Right front steering knuckle of a toy car under 1 kg. It carries an undriven wheel and steers 25° each way. Datum: the upright kingpin axis at axle height.

Two plastic eyes with 3.85 mm bores hold it. The lower eye's top face is 12.7 mm below the datum and the upper eye's underside 9.7 mm above; they are 3.8 and 3 mm deep. The tie rod, 3 mm thick, runs 3.8 to 6.8 mm below the datum. Its 3.25 mm slot is 14 mm ahead, and it pushes with up to 4.1 N.

Outboard, the wheel's hub has a bore of 5.6 to 5.8 mm from 9 to 18.8 mm, then 4.15 mm to 20 mm, where a well takes the head of our 2.6 x 8 mm tapping screw. The wheel must spin freely when that is tight. 60,000 a year.

Everything here slides on plastic, so the knuckle is one acetal moulding: kingpin, stub axle and steering arm.

The kingpin is 5 mm thick with a 3.6 mm trunnion, 3.4 mm long, at each end. Its shoulders leave 0.2 mm at each eye. The stub has a 7 mm collar, a journal of about 5.4 mm and a 3.9 mm end. That end stands 0.2 mm proud of the hub's well, so the screw clamps on the stub and the wheel keeps its play.

The arm is 3 mm thick and ends just under the tie rod. Its 3 mm peg passes right through the rod's slot; 4.1 N at mid-rod bends its root by only about 3 MPa.

A hole from the back ends 1.2 mm short of the screw's pilot hole, so the stub is nearly a tube and not a thick bar that would sink. At the thin end the pilot opens to 2.3 mm, so that the screw doesn't split it. The mould parts through kingpin and arm.

CAD program (CadQuery, mm):

```python
"""Knuckle right."""

import cadquery as cq

DRAFT = 1
SCREW_D = 2.6
PILOT_D = 2.1
LEAD_IN = 0.4
TYRE_D = 53
AXLE_Z = TYRE_D / 2
FRONT_FACE_Y = 68
HUB_WELL = 4
STUB_D = 5.4
STUB_END_D = 3.9
HUB_LIP = 1.2
HUB_END = 15
END_PLAY = 0.2
KINGPIN_Y = 44
STEER_ARM = 14
KNUCKLE_Z, KINGPIN_D, TRUNNION_D, TRUNNION_L, STEER_PEG_D = (14, 36), 5, 3.6, 3.4, 3
TIE_ROD_Z = (19.7, 22.7)


def stub(collar_d, z0, z1, origin):
    """A stub axle as the rim sees it: a collar from z0, the journal, and the stepped end at z1 that the screw bears on."""
    shoulder = -HUB_WELL - HUB_LIP - END_PLAY
    foot = -HUB_END - END_PLAY
    profile = [
        (0, z0),
        (collar_d / 2, z0),
        (collar_d / 2 - 0.07, foot),
        (STUB_D / 2 + 0.07, foot),
        (STUB_D / 2 - 0.03, shoulder),
        (STUB_END_D / 2, shoulder),
        (STUB_END_D / 2, z1 - 0.2),
        (STUB_END_D / 2 - 0.2, z1),
        (0, z1),
    ]
    return cq.Workplane("XY", origin=origin).polyline(profile).close().revolve(360, (0, 0, 0), (0, 1, 0))


def stub_relief(wheel):
    """Wider than the pilot hole, so that the screw doesn't split the stub's thin end."""
    return cq.Workplane(wheel).circle((SCREW_D - 0.3) / 2).extrude(-HUB_WELL - HUB_LIP)


def make_knuckle_left():
    """About its kingpin, with z from the floor, so that the axle lies at z = 26.5; the stub axle points along y."""
    z0, z1 = KNUCKLE_Z
    hub = (0, FRONT_FACE_Y - KINGPIN_Y, AXLE_Z)
    wheel = cq.Plane(origin=hub, xDir=(1, 0, 0), normal=(0, 1, 0))
    arm_top, back = TIE_ROD_Z[0] - END_PLAY, KINGPIN_D / 2 + 0.3

    trunnions = (
        cq.Workplane("XY", origin=(0, 0, z0 - TRUNNION_L))
        .circle(TRUNNION_D / 2)
        .extrude(z1 - z0 + 2 * TRUNNION_L)
        .faces("<Z or >Z")
        .edges()
        .chamfer(0.75 * LEAD_IN)
    )
    kingpin = cq.Workplane("XY", origin=(0, 0, z0)).circle(KINGPIN_D / 2).extrude(z1 - z0)
    boss = cq.Workplane("XZ", origin=(0, 0, AXLE_Z)).circle(7 / 2).extrude(back, taper=DRAFT)
    arm = (
        cq.Workplane("XZ")
        .center((STEER_ARM + 2) / 2, arm_top - 3 / 2)
        .rect(STEER_ARM + 2, 3)
        .extrude(KINGPIN_D / 2 - 0.1, taper=DRAFT)
    )
    steer_peg = (
        cq.Workplane("XY", origin=(STEER_ARM, 0, arm_top - 1))
        .circle(STEER_PEG_D / 2)
        .extrude(TIE_ROD_Z[1] + 0.3 - (arm_top - 1))
        .faces(">Z")
        .edges()
        .chamfer(0.75 * LEAD_IN)
    )

    pilot = cq.Workplane(wheel).circle(PILOT_D / 2).extrude(-HUB_WELL - 8.8)
    bore_start = KINGPIN_Y - FRONT_FACE_Y - back
    bore = (
        cq.Workplane(wheel)
        .workplane(offset=bore_start)
        .circle(2.6 / 2)
        .extrude(-HUB_WELL - 10 - bore_start, taper=DRAFT)
    )

    return (
        kingpin.union(trunnions)
        .union(stub(7, KINGPIN_Y - FRONT_FACE_Y, END_PLAY - HUB_WELL, hub))
        .union(boss)
        .union(arm)
        .union(arm.mirror("XZ"))
        .union(steer_peg)
        .cut(pilot)
        .cut(bore)
        .cut(stub_relief(wheel))
    )


result = make_knuckle_left().mirror("XZ")
```
